A reducer in a robot's wrist has an opening on its outer side and is filled with oil. This part closes it. We need 1,000 a year.
- Joint: flat ring on the reducer case, Ø238 outside, with an O-ring groove from Ø194 to Ø202.
- Sixteen M8 screws on Ø219, the first at 11.25°, pass through this part and the case into the housing behind. They are 60 mm long, and 45 mm of that must pass the joint face. They are grade 12.9, fully tightened, and nothing else holds the case to the housing.
- Inside the ring, the case's fixed end plate stands 3 mm above the joint face, out to Ø180. A Ø16 hole on its axis lets the oil through.
- Oil is filled through an M18 × 1.5 plug on the axis, with a Ø25 sealing seat.
- The wrist swings at up to 113°/s, and its weight counts against payload.
- Water and dust outside, oil inside.

Weight at the wrist counts, and the part only has to hold oil and sit under screw heads, so it is aluminium. Sand casting gives the domed shape, and one milled joint face does the sealing.

The rim is about 23 mm wide. Its inner edge lies at Ø191, so the whole O-ring groove is covered. The screws need 15 mm of grip, but the dome is higher than that at the rim. Sixteen pockets, open to the outside, therefore bring the heads down, and each gets a milled seat.

Each screw pulls with about 29 kN. On the 69 mm² between its Ø13 head and the Ø9 hole that would be 420 MPa, and heat-treated cast aluminium bears about 300, so bare heads would sink in and the reducer's joint would lose its grip. Each head therefore gets a hardened washer, 16 mm wide and 1.6 mm thick, which spreads the pull over 137 mm² and brings the pressure down to about 210 MPa. Whoever lists the screws is asked to add the sixteen washers. The seats are 17 mm wide and lie 13.4 mm above the joint, which makes 15 mm of grip with the washer, so that 45 mm of screw pass the joint. They are milled open to the outside, where a round seat of this width would leave a rim of only 0.4 mm.

The dome rises to 41 mm above the joint. In the middle its wall is 14 mm thick, which leaves 11 mm of thread below the plug's sunk seat. The hollow inside keeps the cover well clear of the case's end plate and adds room for oil.

The part in CadQuery (millimetres):

```python
"""A5 cover: closes the reducer of the wrist's swing axis, A5. That axis is Y; the joint face lies at y = 125, and the dome rises toward +Y."""

import cadquery as cq

STOCK = 3  # machining stock on castings

A5_RING = 238
A5_COVER = 125
SCREW_COUNT = 16
SCREW_CIRCLE = 109.5
SCREW_SEAT = 138.4  # under each screw's head lies a hardened washer, 16 wide and 1.6 thick
SCREW_CLEARANCE = 9
TOP = 170

# the casting
ring = A5_RING / 2
profile = (
    cq.Sketch()
    .polygon(
        [
            (0, 152),
            (30, 152),
            (92, 146),
            (96, A5_COVER - STOCK),
            (ring, A5_COVER - STOCK),
            (ring - 1, 152),
            (50, 166),
            (0, 166),
            (0, 152),
        ]
    )
)
for x, y, radius in [(92, 146, 10), (ring - 1, 152, 10), (50, 166, 200)]:
    profile = (
        profile.reset()
        .vertices(cq.selectors.NearestToPointSelector((x, y, 0)))
        .fillet(radius)
        .reset()
    )
cover = cq.Workplane("XY").placeSketch(profile).revolve(360, (0, 0, 0), (0, 1, 0))

# joint face
cover = cover.cut(
    cq.Workplane("XZ", origin=(0, A5_COVER, 0)).circle(246 / 2).extrude(STOCK + 1)
)

# a cast pocket, the machined screw seat in it and the screw's hole
cast_pocket = (
    cq.Workplane("XZ", origin=(0, TOP, 0))
    .polyline([(100.5, -8.5), (130, -10), (130, 10), (100.5, 8.5)])
    .close()
    .extrude(TOP - SCREW_SEAT - 2)
    .edges("|Y and <X")
    .fillet(8)
)
# open to the outside, where a round seat would leave a rim of 0.4
screw_seat = (
    cq.Workplane("XZ", origin=(0, TOP, 0))
    .moveTo(SCREW_CIRCLE, -8.5)
    .lineTo(130, -8.5)
    .lineTo(130, 8.5)
    .lineTo(SCREW_CIRCLE, 8.5)
    .threePointArc((SCREW_CIRCLE - 8.5, 0), (SCREW_CIRCLE, -8.5))
    .close()
    .extrude(TOP - SCREW_SEAT)
)
screw_hole = (
    cq.Workplane("XZ", origin=(0, SCREW_SEAT, 0))
    .center(SCREW_CIRCLE, 0)
    .circle(SCREW_CLEARANCE / 2)
    .extrude(SCREW_SEAT - A5_COVER + STOCK)
)
screw_place = cast_pocket.union(screw_seat).union(screw_hole)
for k in range(SCREW_COUNT):
    angle = 11.25 + 360 * k / SCREW_COUNT
    cover = cover.cut(screw_place.rotate((0, 0, 0), (0, 1, 0), -angle))

# oil hole
cover = cover.faces(">Y").workplane(origin=(0, 166, 0)).cboreHole(18, 25, 3)

result = cover
```
